- Leads from an antenna mast enter an underwater vehicle's hull through this part.
- Three leads pass: one 2.5 mm and two 1.2 mm in diameter. They are potted inside it.
- Datum: the hull's flat. Below it is a reamed 10 mm hole, 9.5 deep, with a 6 mm way for the leads behind.
- A 16 mm high mounting block stands on the flat, with a 10.8 mm hole and, at its top, a recess 12.9 diameter and 2.1 deep.
- The mast sits on the block and has a 10.2 mm hole above it, open to its potted room. The part's top is potted in there before the mast is lowered onto the block.
- Sea water at 3.07 MPa reaches the block; the hull is dry. If the mast is knocked off, the hull must stay dry.
- 60 a year.

Sea pressure tries to push the stem into the hull with 3.07 × π/4 × 10² = 241 N. A 12.5 mm collar, 2 mm thick, rests in the block's recess and takes that load at about 8 MPa. Two set screws in the block keep the stem from coming out.

Without them, a mast that is knocked off would open the hull. The mast's resin grips the stem's top 9 mm (280 mm²) with some 560 N even at 2 MPa, while the pressure holds the collar down with 241 N at full depth and with next to nothing at the surface, so the stem would be drawn out with the mast and leave the 6 mm way open. The stem therefore has a groove 2.5 mm wide and 1 mm deep, centred 8 mm above the flat, which leaves 1.2 mm of wall. Two M3 x 5 dog-point set screws with thread lock, one from either side of the block, reach into it. Their 2 mm dogs have 6.3 mm² together and bear some 1.9 kN in shear at 300 MPa, as much as the resin would pass on at 6.7 MPa.

The block's designer is asked for an M3 thread through each flank, 8 mm above the flat and in line with the stem, without burrs inside, where the O-ring passes. The mast's designer is asked for a 4 mm hole in each flank in line with them, through which the screws are turned in once the mast is down.

The stem is 34 mm long: 16 through the block and 9 into each neighbour. A piston O-ring of 7.5 × 1.5 near the lower end seals in the reamed hole, so assembly is a plain push with no thread to twist the leads.

The 5.5 mm bore holds the three leads with resin between them, and leaves 1.1 mm of wall under the O-ring's groove. Resin alone wouldn't stop water inside the leads: once they are torn off, 3.07 MPa would drive it along their strands and screens into the hull. So the two 1.2 mm antenna leads have solid cores, and within the bore every jacket is stripped for 8 mm, each lead's at its own height, each stranded core is bared for 3 mm at staggered places, and all bare strands and screens are filled with solder before the resin is poured, with the bare cores held clear of the steel. Stainless 316 stands the wet gap and keeps a smooth groove. All its shapes are round, so it is turned from bar, one end in each chucking.

CAD program (CadQuery, mm):

```python
"""Mast stem. The origin is at its lower end, 9 below the hull's flat, and z points up to the mast."""

import cadquery as cq

SMALL_GROOVE_DEEP = 1.15
SMALL_GROOVE_W = 2.1
MAST_FOOT = (62, 16, 16)
PLUG_D = 10
PLUG_IN = 9
STEM_BORE = 5.5
STEM_COLLAR = (12.5, 2)
HOLD_GROOVE = (8, 2.5, 1)  # its middle's height over the hull's flat, width, depth: two set screws in the block hold the stem by it


def groove(start, width, r, floor):
    return [(start, r), (start, floor), (start + width, floor), (start + width, r)]


PLUG_R, PLUG_GROOVE = PLUG_D / 2 - 0.03, 2.5
MAST_STEM_L = MAST_FOOT[2] + 2 * PLUG_IN
MAST_STEM_LINE = [
    (0, STEM_BORE / 2),
    (0, PLUG_R - 0.5),
    (0.8, PLUG_R),
    *groove(PLUG_GROOVE, SMALL_GROOVE_W, PLUG_R, PLUG_D / 2 - SMALL_GROOVE_DEEP),
    *groove(PLUG_IN + HOLD_GROOVE[0] - HOLD_GROOVE[1] / 2, HOLD_GROOVE[1], PLUG_R, PLUG_R - HOLD_GROOVE[2]),
    *groove(MAST_STEM_L - PLUG_IN - STEM_COLLAR[1] - 0.1, STEM_COLLAR[1], PLUG_R, STEM_COLLAR[0] / 2),
    (MAST_STEM_L - 0.8, PLUG_R),
    (MAST_STEM_L, PLUG_R - 0.5),
    (MAST_STEM_L, STEM_BORE / 2),
]

stem = cq.Workplane("ZX").polyline(MAST_STEM_LINE).close().revolve(360, (0, 0), (1, 0))

result = stem
```
